The underside of a drone's folding front arm: it closes the arm, shields the motor and stands on the ground through a soft foot. Datum: hinge axis, x toward the motor, z from the ground.

- Hinge: turns on a fixed post, 5.4 mm across at its top (z 21.6), above a collar at z 16.8.
- Arm: meets the cover at z 17.8; 10 mm round at the hinge, with two upright grooves (radius 0.8 mm, centred 5.5 mm out, 65° to either side of -x), 7 mm wide, 9.7 mm near the motor and 10.8 mm round about it, with a 4 mm lug to x 40.7. It has a 4.9 mm wide channel, a round hollow of 8 mm about the hinge with a sleeve down to z 21.8, and a 2.9 mm screw post ending at x 20.5, z 19.2.
- Motor: 8 mm can at x 32, lower end at z 7, giving off 1.3 W in hover and 3.4 W at full throttle. Two 0.8 mm leads leave its end for the channel.
- Foot: 1.2 mm neck, 1 mm long, between a shoulder at z 2 and a 1.8 mm barb, on the motor's axis.
- The leads must never touch the post.
- A 70 g craft may drop 1 m onto this foot.
- Yearly need: 200,000.

I make one ABS moulding of a 1 mm plate and a deep cup. The cup is 10.8 mm across with 1 mm walls and reaches down to z 2, where a 1.22 mm hole takes the foot. A duct on its inboard side leads the wires up to the channel.

The motor needs air, so there is a wide window outboard and two slots inboard. Each asks for a slide in the mould, three in all, which this volume pays for. Four ribs in the cup end 0.2 mm under the can. They don't press on it, but they catch it if a blow drives it down.

At the hinge a spigot rises to z 21.7 and sheathes the whole post, with 0.2 mm of play, so the leads stay outside the bearing. A key 4.7 mm wide fits the channel and keeps the cover centred at its single screw. The spigot, 20.5 mm away and 0.08 mm clear all round in the arm's hollow, stops it from twisting about that screw. The screw's head is sunk into the key from below. Whether the cup survives the 1 m drop is to be tested.

CAD program (FreeCAD, mm):

```python
"""Front arm cover."""

import math
import FreeCAD as App
import Part
from FreeCAD import Vector

WALL = 1.0
RIB = 1.0
DRAFT = 0.7  # ribs, bosses and bores
LEAD_IN = 0.3  # chamfer on whatever is pushed into something
SIDES = (1, -1)
CLEAR_D = 1.7
HEAD_ROOM_D = 3.1
ARMS = {"Front": (52, -58, 32, -50, 130, 5.0), "Rear": (50, 58, 28.5, 44, -140, 5.5)}
GAP = 0.2  # between the cup's ribs and the motor's can
POST_D = 5.4
SOCKET_H = 1
HINGE_FOOT = 20.6
FINGER_TOP = 25.2
NOSE_H = 1.7
NOSE_R = 0.9
DETENT_DEPTH = 0.4
NOSE_Z = FINGER_TOP - NOSE_H
ARM_W = 7
ARM_BOTTOM = 16.8
ARM_TOP = 24.8
ARM_SPLIT, CHANNEL_W = 17.8, 4.9  # seam between arm and cover, and the channel above it
POD_D = 10.8
POD_TOP = 28
FLARE_L, FLARE_W = 13, 9.7  # the arm widens into its pod
LUG_W = 4
LUG_REACH = 8.7
CUP_BILGE, CUP_BOTTOM = 7.5, 2
DUCT_W, DUCT_REACH = 4.6, 6.9
WINDOW_W, WINDOW_Z = 4.2, (8, 15.8)
SLOT_X, SLOT_ANGLE, SLOT_Z = -2.1, 138, (6, 12.5)  # one edge square to the arm, the other radial
COVER_SCREW_BACK, COVER_KEY_TOP = 11.5, 19.2
JOURNAL_PLAY = 0.2
SPIGOT_TOP = HINGE_FOOT + SOCKET_H + 0.1  # the cover's spigot sheathes the whole post
FOOT_NECK_D = 1.2
MOTOR_D = 8
MOTOR_L = 20
MOTOR_Z = POD_TOP - WALL
CUP_RIBS = (50, 105)  # angles to each side


def polar(radius, angle, z=0):
    return Vector(radius * math.cos(math.radians(angle)), radius * math.sin(math.radians(angle)), z)


def lean(height, draft=DRAFT):
    return abs(height) * math.tan(math.radians(draft))


def peg(x, y, root, tip, d, draft=DRAFT):
    """A drafted round from height root to height tip, d across at its tip."""
    return Part.makeCone(d / 2 + lean(tip - root, draft), d / 2, abs(tip - root), Vector(x, y, root), Vector(0, 0, math.copysign(1, tip - root)))


def spigot(x, y, root, tip, d, draft=DRAFT):
    """A peg with a lead-in at its tip."""
    solid = peg(x, y, root, tip, d, draft)
    return solid.makeChamfer(LEAD_IN, [e for e in solid.Edges if abs(e.CenterOfMass.z - tip) < 1e-4])


def bore(x, y, mouth, end, d, draft=DRAFT):
    """What a drafted hole takes away, d across at its end, with a lead-in at its mouth."""
    lip = mouth + math.copysign(LEAD_IN, end - mouth)
    return peg(x, y, lip, end, d, draft).fuse(peg(x, y, mouth, lip, d + 2 * lean(end - lip, draft), 45))


def oblong(xs, ys, z):
    """The outline of a slot that spans xs and ys, at height z."""
    radius, middle = (ys[1] - ys[0]) / 2, (ys[0] + ys[1]) / 2
    left, right = xs[0] + radius, xs[1] - radius
    a, b = Vector(left, ys[0], z), Vector(right, ys[0], z)
    c, d = Vector(right, ys[1], z), Vector(left, ys[1], z)
    return Part.Wire([
        Part.LineSegment(a, b).toShape(),
        Part.Arc(b, Vector(xs[1], middle, z), c).toShape(),
        Part.LineSegment(c, d).toShape(),
        Part.Arc(d, Vector(xs[0], middle, z), a).toShape(),
    ])


def about(width):
    return -width / 2, width / 2


def rib(xs, ys, root, tip, draft=DRAFT):
    """A drafted block that spans xs and ys at its tip, which is above its root."""
    grow = lean(tip - root, draft)
    # a wedge narrows along y, so it is drawn lying down and then stood up
    wedge = Part.makeWedge(xs[0] - grow, root, -ys[1] - grow, -ys[1], xs[0],
                           xs[1] + grow, tip, -ys[0] + grow, -ys[0], xs[1])
    return wedge.rotated(Vector(0, 0, 0), Vector(1, 0, 0), 90)


def block(xs, ys, zs):
    return Part.makeBox(*(abs(b - a) for a, b in (xs, ys, zs)), Vector(min(xs), min(ys), min(zs)))


def groove_centre(end):
    return ARMS[end][5] - DETENT_DEPTH + NOSE_R


def detent_grooves(end):
    """The arm's two upright grooves, carried on through the plate. A sprung nose on the frame rests in one when the arm is open, in the other when it is folded."""
    foot = ARM_BOTTOM - 0.2
    spots = [polar(groove_centre(end), 180 + side * ARMS[end][4] / 2) for side in SIDES]
    return [peg(at.x, at.y, ARM_TOP + 1, foot, 2 * (NOSE_R - lean(NOSE_Z - foot, 0.6)), 0.6) for at in spots]


def arm_plan(end):
    """A parallel beam that flares toward the pod."""
    length, half, wide = ARMS[end][2], ARM_W / 2, FLARE_W / 2
    start, stop = length - FLARE_L, length - 1.5
    # the flare is an arc that leaves the beam tangentially
    turn = math.atan2(wide - half, stop - start)
    radius = math.hypot(stop - start, wide - half) / (2 * math.sin(turn))
    x, y = start + radius * math.sin(turn), half + radius * (1 - math.cos(turn))
    outline = [
        Part.LineSegment(Vector(0, -half, 0), Vector(start, -half, 0)),
        Part.Arc(Vector(start, -half, 0), Vector(x, -y, 0), Vector(stop, -wide, 0)),
        Part.LineSegment(Vector(stop, -wide, 0), Vector(stop, wide, 0)),
        Part.Arc(Vector(stop, wide, 0), Vector(x, y, 0), Vector(start, half, 0)),
        Part.LineSegment(Vector(start, half, 0), Vector(0, half, 0)),
        Part.LineSegment(Vector(0, half, 0), Vector(0, -half, 0)),
    ]
    return Part.Face(Part.Wire([curve.toShape() for curve in outline]))


def cup(wall):
    """The pod's lower half with its wire duct, or the room inside it; the motor's axis is on the origin."""
    top, bottom, radius = ARM_BOTTOM + wall, CUP_BOTTOM + wall, POD_D / 2 - wall
    flat, waist = 1.6 - 0.25 * wall, radius - 0.2
    sides = Part.makePolygon([Vector(x, 0, z) for x, z in ((flat, bottom), (0, bottom), (0, top), (radius, top), (waist, CUP_BILGE))])
    bilge = Part.BezierCurve()
    bilge.setPoles([Vector(x, 0, z) for x, z in ((waist, CUP_BILGE), (waist - 0.06, bottom + 2.7 - 0.6 * wall), (3.6 - 0.8 * wall, bottom + 0.3), (flat, bottom))])
    profile = Part.Face(Part.Wire(sides.Edges + [bilge.toShape()]))
    solid = profile.revolve(Vector(0, 0, 0), Vector(0, 0, 1), 360)
    rows = [(top, DUCT_REACH + 1.2, DUCT_W), (ARM_BOTTOM - 1 + 0.4 * wall, DUCT_REACH, DUCT_W - 0.1), (5.6 + 0.2 * wall, DUCT_REACH - 0.2, DUCT_W - 0.4),
            (bottom + 0.6 + 0.2 * wall, 3.2 + 0.3 * wall, DUCT_W - 1.2)]
    slots = [oblong((wall - reach, 1), about(width - 2 * wall), z) for z, reach, width in rows]
    return solid.fuse(Part.makeLoft(slots, True, True)).removeSplitter()


def cover_form(end):
    length, drum = ARMS[end][2], ARMS[end][5]
    thick = ARM_SPLIT - ARM_BOTTOM
    lug = block((length, length + LUG_REACH), about(LUG_W), (ARM_BOTTOM, ARM_SPLIT))
    lug = lug.makeFillet(0.8, [e for e in lug.Edges if abs(e.Length - thick) < 1e-4])
    plate = Part.makeCylinder(drum, thick, Vector(0, 0, ARM_BOTTOM)).multiFuse([
        arm_plan(end).translated(Vector(0, 0, ARM_BOTTOM)).extrude(Vector(0, 0, thick)),
        Part.makeCylinder(POD_D / 2, thick, Vector(length, 0, ARM_BOTTOM)),
        lug,
    ]).removeSplitter()
    form = plate.fuse(cup(0).translated(Vector(length, 0, 0))).removeSplitter()
    return form.cut(detent_grooves(end))


def cover_windows(end):
    """The wide window outboard and the two slots inboard; a slide forms each."""
    inner, outer = polar(3.3, SLOT_ANGLE), polar(POD_D / 2 + 0.3, SLOT_ANGLE)
    plan = [(SLOT_X, inner.y), (inner.x, inner.y), (outer.x, outer.y), (outer.x, 40), (SLOT_X, 40), (SLOT_X, inner.y)]
    slot = Part.Face(Part.makePolygon([Vector(x, y, SLOT_Z[0]) for x, y in plan])).extrude(Vector(0, 0, SLOT_Z[1] - SLOT_Z[0]))
    windows = (block((2.8, 40), about(WINDOW_W), WINDOW_Z), slot, slot.mirror(Vector(0, 0, 0), Vector(0, 1, 0)))
    return [window.translated(Vector(ARMS[end][2], 0, 0)) for window in windows]


def cover_room(end):
    """Inside of the cup, clear of the motor's can all round. Four ribs step in under the can."""
    step = rib((MOTOR_D / 2 - 1, 6), about(RIB), CUP_BOTTOM, MOTOR_Z - MOTOR_L - GAP)
    angles = [side * angle for angle in CUP_RIBS for side in SIDES]
    room = cup(WALL).cut([step.rotated(Vector(0, 0, 0), Vector(0, 0, 1), angle) for angle in angles])
    return room.translated(Vector(ARMS[end][2], 0, 0))


def cover_pockets(end):
    """Hinge bore, screw well and the hole for the foot."""
    length = ARMS[end][2]
    screw_x = length - COVER_SCREW_BACK
    return [bore(0, 0, ARM_BOTTOM, SPIGOT_TOP, POST_D + JOURNAL_PLAY, 0.6),
            peg(screw_x, 0, ARM_BOTTOM, COVER_KEY_TOP - WALL, HEAD_ROOM_D - 0.1),
            peg(screw_x, 0, COVER_KEY_TOP - WALL, COVER_KEY_TOP, CLEAR_D),
            peg(length, 0, CUP_BOTTOM, CUP_BOTTOM + WALL, FOOT_NECK_D + 0.02)]


def cover_fittings(end):
    """Spigot in the drum and key in the channel."""
    screw_x, half = ARMS[end][2] - COVER_SCREW_BACK, CHANNEL_W / 2 - 0.1
    return [spigot(0, 0, ARM_SPLIT, SPIGOT_TOP, 2 * (ARMS[end][5] - WALL - 0.08 - lean(SPIGOT_TOP - ARM_SPLIT, 0.6)), 0.6),
            rib((screw_x - 2.5, screw_x + 2.5), (-half, half), ARM_SPLIT, COVER_KEY_TOP)]


end = "Front"

cover = cover_form(end).multiFuse(cover_fittings(end)).removeSplitter()
cover = cover.cut(cover_room(end))
cover = cover.cut(cover_pockets(end))
cover = cover.cut(cover_windows(end))

result = cover.removeSplitter()
Part.show(result)
```
